A dust cover stands over 160 loaded test tubes between runs and is lifted off by hand before each one. You have its top.

Put the datum at the middle of the tube field, y to the rear. The four walls are 3 mm acrylic, and their outer faces make a plan 390 wide, from y = -105 to 105. The front bulges to y = -115 in the middle, on a radius of 1,906. The top rests on the walls' upper edges and is joined to them all round.

The tubes end 5.7 mm below it, and users want to see them. The front row lies at y = -77, with tubes 15 across at x = ±11, ±29 and so on. The whole cover weighs about 0.7 kg, and the fingers need a hold at the front. 600 a year, used indoors.

Clear acrylic of 3 mm matches the walls and takes the same solvent cement. The top weighs about 0.3 kg. It is laser-cut to the walls' outline, so no mould is needed for so large a piece.

The upper edge is rounded to 1.5 mm on a router, because hands meet it at every run. The lower edge stays square, for a full joint. The piece is annealed before cementing, since cut edges under stress would craze.

A 30 mm hole at y = -87 gives a finger its hold, while the other hand steadies the back. The hole has a price: it reaches back to y = -72, so it lies partly over the two tubes at x = ±11, and dust can fall into them. So the top as drawn fails to cover all 160. The hole must go. In its place the front edge needs a tab in the middle, 60 wide and standing 15 mm out past the wall, cut in one with the top and rounded above and below, so that the fingers lift from under it. Until then those two should stay empty if the rack stands for long.

The model, in CadQuery:

```python
"""Cover top."""

import cadquery as cq

WIDTH = 390
DEPTH = 210
BOW = 10  # the whole front stands this much further forward in the middle
COVER_T = 3
COVER_R = 1.5
COVER_HOLE_D = 30
COVER_HOLE_AT = (0, -87)

result = (
    cq.Workplane("XY")
    .moveTo(-WIDTH / 2, -DEPTH / 2)
    .threePointArc((0, -DEPTH / 2 - BOW), (WIDTH / 2, -DEPTH / 2))
    .lineTo(WIDTH / 2, DEPTH / 2)
    .lineTo(-WIDTH / 2, DEPTH / 2)
    .close()
    .extrude(COVER_T)
    .edges("|Z")
    .fillet(COVER_R + 0.5)
    .faces(">Z")
    .edges()
    .fillet(COVER_R)
    .faces(">Z")
    .workplane(origin=(0, 0, COVER_T))
    .pushPoints([COVER_HOLE_AT])
    .hole(COVER_HOLE_D)
)
```
